We need 100,000 a year of a small pinion that idles on a fixed, hardened 1.2 mm pin in a micro servo, at about 4,900 rpm with grease. It carries a wheel 0.6 mm thick with a 2.8 mm bore, which must stay square and pass it 7 mN m, and it drives a 33-tooth wheel of module 0.3 at 20 degrees, shifted in by half a module, 6.3 mm away. From the carried wheel's underside, the driven wheel lies between 1.0 and 1.8 mm up, the gear rests on a land 0.1 mm below, and a washer limits it at 2.08 mm.

Phosphor bronze runs well on a hardened pin, so the pinion is its own bearing. The two meshes put about 7 N on it, or 7/(1.2 × 2.1) = 3 MPa, which is light at this speed. The bore is 1.22 mm, for 0.02 mm of play.

Nine teeth suit the spacing. They are shifted out by half a module against undercutting, and come on drawn pinion wire, so the piece is turned rather than hobbed. At the lower end the teeth are turned down to stubs 2.825 mm across, which bite into the wheel's bore. A press fit only 0.6 mm long would let the wheel tilt. The end is therefore staked out to 3.5 mm under the wheel, which is trapped against the full teeth. That rim is 0.1 mm thick and runs on the land.

The model shows the piece as turned, before staking, because the wheel's 2.8 mm bore cannot pass over a 3.5 mm rim. The rim takes 0.85 mm³ of metal and the stubs' section is 4.25 mm², so they run on 0.2 mm below the wheel; the rim's own 0.1 mm would give only half the metal. They are staked once the wheel is on, with a pin in the bore to keep it open.

The model, in FreeCAD:

```python
"""Pinion 1, drawn as turned. Its wheel is too thin to stand square on a press fit alone, so the seat's end is staked over it once it is on."""

import math
import FreeCAD as App
import Part
from FreeCAD import Vector

LOBE_CEILING = 23.4
DECK_TOP = 16.1
PIN_D = 1.2
THRUST_H = 0.1
MESHES = [(0.2, 8, 50), (0.3, 9, 33), (0.3, 9, 33), (0.3, 9, 33)]
PRESSURE_ANGLE, SHIFT, TIP_CUT = 20, 0.5, 0.1  # pinions are shifted out and their tips cut back, wheels are shifted in, in modules
BACKLASH, RUNNING_PLAY = 0.005, 0.02  # off each pinion's teeth, and in each bearing; under load the plays add to the backlash
PINIONS = [dict(module=m, teeth=z, shift=SHIFT, backlash=BACKLASH) for m, z, _ in MESHES]
GEAR_PLAY = 0.08
WHEEL_GAP = 0.4
SHIM_T = 0.2
SEAT_D, SEAT_GRIP, LEAD_IN = 2.8, 0.025, 0.1  # a wheel's seat: stubs of the pinion's teeth, which bite as a knurl
STAKE_TAIL = 0.2  # stock below the wheel, which staking spreads into a rim 3.5 across and STAKE_T thick
STAKE_T = 0.1
WHEEL_T = {1: 0.6, 2: 0.8, 3: 1.3}
GEAR_Z = {n: DECK_TOP + THRUST_H + STAKE_T + sum(WHEEL_T[k] + WHEEL_GAP for k in range(1, n)) + GEAR_PLAY * (n > 2) for n in (1, 2, 3, 4)}
GEAR_TOP = {1: GEAR_Z[3] - SHIM_T - GEAR_PLAY, 2: GEAR_Z[4] - SHIM_T - GEAR_PLAY, 3: LOBE_CEILING - GEAR_PLAY}
PINION_L = {n: GEAR_TOP[n] - GEAR_Z[n] - t for n, t in WHEEL_T.items()}
AXLE_BORE = 1.5
AXLE_D = AXLE_BORE - RUNNING_PLAY
HARD_PLAY = 0.03  # in the hardened pinions, whose bores the quench moves
GEAR_BORE = {1: PIN_D + RUNNING_PLAY, 2: AXLE_D + HARD_PLAY, 3: PIN_D + HARD_PLAY}


def tip_diameter(module, teeth, shift, **_):
    return module * (teeth + 2 + 2 * shift - 2 * TIP_CUT * (shift > 0))


def toothed(module, teeth, shift, backlash):
    """The outline of involute teeth, one of them on +x."""
    alpha = math.radians(PRESSURE_ANGLE)
    base, root = module * teeth / 2 * math.cos(alpha), module * (teeth / 2 - 1.25 + shift)
    top, start = tip_diameter(module, teeth, shift) / 2, max(base, root)
    thickness = module * (math.pi / 2 + 2 * shift * math.tan(alpha)) - backlash
    involute = lambda a: math.tan(a) - a
    half = lambda r: thickness / (module * teeth) + involute(alpha) - involute(math.acos(min(base / r, 1)))
    polar = lambda r, a: Vector(r * math.cos(a), r * math.sin(a), 0)
    radii, pitch = [start + (top - start) * f for f in (0, 0.1, 0.3, 0.6, 1)], math.tau / teeth
    edges = []
    for middle in (k * pitch for k in range(teeth)):
        flanks = []
        for side in (-1, 1):
            flank = []
            if start > root:
                flank.append(Part.LineSegment(polar(root, middle + side * half(start)), polar(start, middle + side * half(start))).toShape())
            curve = Part.BSplineCurve()
            curve.interpolate([polar(r, middle + side * half(r)) for r in radii])
            flank.append(curve.toShape())
            flanks.append(flank)
        tip = Part.Arc(*(polar(top, middle + side * half(top)) for side in (-1, 0, 1))).toShape()
        gap = Part.Arc(*(polar(root, middle + a) for a in (half(start), pitch / 2, pitch - half(start)))).toShape()
        edges += flanks[0] + [tip] + flanks[1][::-1] + [gap]
    return Part.Face(Part.Wire(edges))


def make_pinion(n, tail=0.0):
    """The pinion of compound gear n, its teeth turned down to stubs where it is pressed into its wheel, flush at z = 0; tail: how far the stubs run on below that, as stock for staking."""
    length = tail + WHEEL_T[n] + PINION_L[n]
    teeth = toothed(**PINIONS[n]).translated(Vector(0, 0, -tail)).extrude(Vector(0, 0, length))
    seat = Part.makeCylinder((SEAT_D + SEAT_GRIP) / 2, WHEEL_T[n] + tail, Vector(0, 0, -tail))
    seat = seat.makeChamfer(LEAD_IN, [e for e in seat.Edges if e.CenterOfMass.z < LEAD_IN - tail])
    seat = seat.rotated(Vector(0, 0, 0), Vector(0, 0, 1), 180 / PINIONS[n]["teeth"])  # its seam lies in a gap between teeth
    head = Part.makeCylinder(tip_diameter(**PINIONS[n]) / 2 + LEAD_IN, PINION_L[n], Vector(0, 0, WHEEL_T[n]))
    bore = Part.makeCylinder(GEAR_BORE[n] / 2, length + 2, Vector(0, 0, -tail - 1))
    return seat.fuse(head).common(teeth).cut(bore).removeSplitter()


result = make_pinion(1, STAKE_TAIL)
Part.show(result)
```
